- Permanent top of a drone's battery; after closing, nobody may open it without breaking it. Flame class V-0.
- The tray below is flame-retardant ABS with walls 1.1 mm thick. Measured from its front end and centre plane, its edge is 40.8 mm wide in front, 44.8 mm from y 5 to y 68, 38.8 mm from there to y 87, then narrows to 35.2 mm at y 100.
- Cells: 36 mm wide, y 7 to 86, their tops 2.5 mm below the tray's edge. They swell into that space and must find it free.
- A foam strip under this part, 14 × 50 mm and 3.5 mm thick when free, presses on the cells.
- The aircraft leaves 1.5 mm above the tray's edge. The pack slides in front end first.
- Quantity: 100,000 a year.

To close for good without screws or glue, the lid is welded to the tray, so it is moulded in the same ABS V0 and the two melt together. It is a flat plate 1.2 mm thick, which leaves 0.3 mm under the aircraft's ceiling.

The weld is made by ultrasound, which needs a ridge to melt: a plate that lies flat on the tray's edge would not weld reliably. So the plate's underside has a pointed ridge 0.3 mm high and 0.6 mm wide at its foot, all the way round and 0.55 mm in from the rim, over the middle of the tray's wall. Melted, it spreads to a film of less than 0.1 mm, so at least 0.2 mm stays free under the ceiling.

A lip 1.2 mm deep and 1.2 mm thick runs 0.1 mm inside the tray's wall and centres the lid for welding. It cannot run all the way round. Where the tray narrows to 38.8 mm, the lip's inner face would be 17.0 mm from the centre, over cells that reach 18 mm, and would take half of their swelling room. It is left out there, from y 65 to 88.

The foam is squeezed from 3.5 to 2.5 mm, so it holds the cells down and still gives way as they swell. The front edge is bevelled by 0.3 mm, to lead the pack in.

The model, in build123d:

```python
"""Battery lid, drawn the way up it is fitted. Its lip leaves out the cells' swelling room where the tray is narrower.
The front end is at y = -5, so each y is 5 less than in the brief; the tray's edge is at z = 58.3. The ridge for the weld is drawn as moulded, before it melts."""

import math
from build123d import *

WALL = 1.2
DRAFT = 1.0
CUT = Mode.SUBTRACT
PACK_HALF = 22.4
PACK_FRONT = -5
PACK_END = 95
PACK_TOP = 59.5
PACK_WALL = 1.1
RECESS_HALF = 19.4
PACK_TAIL_HALF = 17.6
CELL = (36, 79, 11.5)
CELL_Y = 2
LATCH_ROOT = 63
RIDGE_H = 0.3
RIDGE_W = 0.6
RIDGE_TIP = 0.05


def tan(degrees):
    return math.tan(math.radians(degrees))


def both(half):
    """A whole plan from its left half."""
    return half + [(-x, y, r) for x, y, r in reversed(half) if x]


def rect(x0, x1, y0, y1, r=0.0):
    (x0, x1), (y0, y1) = sorted((x0, x1)), sorted((y0, y1))
    return [(x0, y0, r), (x1, y0, r), (x1, y1, r), (x0, y1, r)]


def outline(plan, z=0.0, inset=0.0):
    """The face of an anticlockwise plan with rounded corners, drawn in by inset."""
    points, runs = [Vector(x, y, z) for x, y, _ in plan], []
    for k, p in enumerate(points):
        a, b = (p - points[k - 1]).normalized(), (points[(k + 1) % len(plan)] - p).normalized()
        turn = math.atan2(a.cross(b).Z, a.dot(b))
        inward = Vector(-a.Y - b.Y, a.X + b.X).normalized()
        p, hand = p + inward * (inset / math.cos(turn / 2)), math.copysign(1, turn)
        r = max(plan[k][2] - hand * inset, 0.2) if plan[k][2] else 0
        reach = r * abs(math.tan(turn / 2))
        runs.append((p - a * reach, p + inward * (hand * r * (1 / math.cos(turn / 2) - 1)), p + b * reach, r))
    edges = []
    for k, (start, middle, end, r) in enumerate(runs):
        edges += [Edge.make_three_point_arc(start, middle, end)] if r else []
        edges.append(Edge.make_line(end, runs[(k + 1) % len(runs)][0]))
    return Face(Wire(edges))


def stack(plan, levels, mode=Mode.ADD, on=Plane.XY):
    """A ruled loft of one plan through (height, inset) levels."""
    return loft([on * outline(plan, z, inset) for z, inset in levels], ruled=True, mode=mode)


def prism(plan, z0, z1, draft=DRAFT, inset=0.0, mode=Mode.ADD, on=Plane.XY):
    """The plan extruded from z0 to z1, narrowing by the draft."""
    if not draft:
        return extrude(on * outline(plan, z0, inset), z1 - z0, dir=on.z_dir, mode=mode)
    return stack(plan, [(z0, inset), (z1, inset + abs(z1 - z0) * tan(draft))], mode, on)


def across(profile, a, b, along="x", mode=Mode.ADD):
    """A side profile extruded from a to b: (y, z) along x, or (x, z) along y."""
    points = [(a, u, z) if along == "x" else (u, a, z) for u, z in profile]
    return extrude(Face(Wire.make_polygon(points)), b - a, dir=(1, 0, 0) if along == "x" else (0, 1, 0), mode=mode)


PACK_PLAN = both([(PACK_HALF - 2, PACK_FRONT, 2.8), (PACK_HALF, PACK_FRONT + 5, 4), (PACK_HALF, LATCH_ROOT, 0), (RECESS_HALF, LATCH_ROOT, 0), (RECESS_HALF, CELL_Y + CELL[1] + 1, 0), (PACK_TAIL_HALF, PACK_END, 4)])
LID_Z = PACK_TOP - WALL

with BuildPart() as lid:
    prism(PACK_PLAN, LID_Z, LID_Z - 1.2, draft=0, inset=PACK_WALL + 0.1)
    prism(PACK_PLAN, LID_Z, LID_Z - 1.2, draft=0, inset=PACK_WALL + 1.3, mode=CUT)
    prism(rect(-PACK_HALF, PACK_HALF, LATCH_ROOT - 3, CELL_Y + CELL[1] + 2), LID_Z, LID_Z - 1.2, draft=0, mode=CUT)
    prism(PACK_PLAN, LID_Z, PACK_TOP, draft=0)
    with BuildPart():  # the ridge that the ultrasound melts, over the middle of the tray's wall
        stack(PACK_PLAN, [(LID_Z, (PACK_WALL - RIDGE_W) / 2), (LID_Z - RIDGE_H, (PACK_WALL - RIDGE_TIP) / 2)])
        stack(PACK_PLAN, [(LID_Z, (PACK_WALL + RIDGE_W) / 2), (LID_Z - RIDGE_H, (PACK_WALL + RIDGE_TIP) / 2)], CUT)
    across([(PACK_FRONT, PACK_TOP), (PACK_FRONT, PACK_TOP - 0.3), (PACK_FRONT + 1.8, PACK_TOP)], -PACK_HALF, PACK_HALF, mode=CUT)

result = lid.part
```
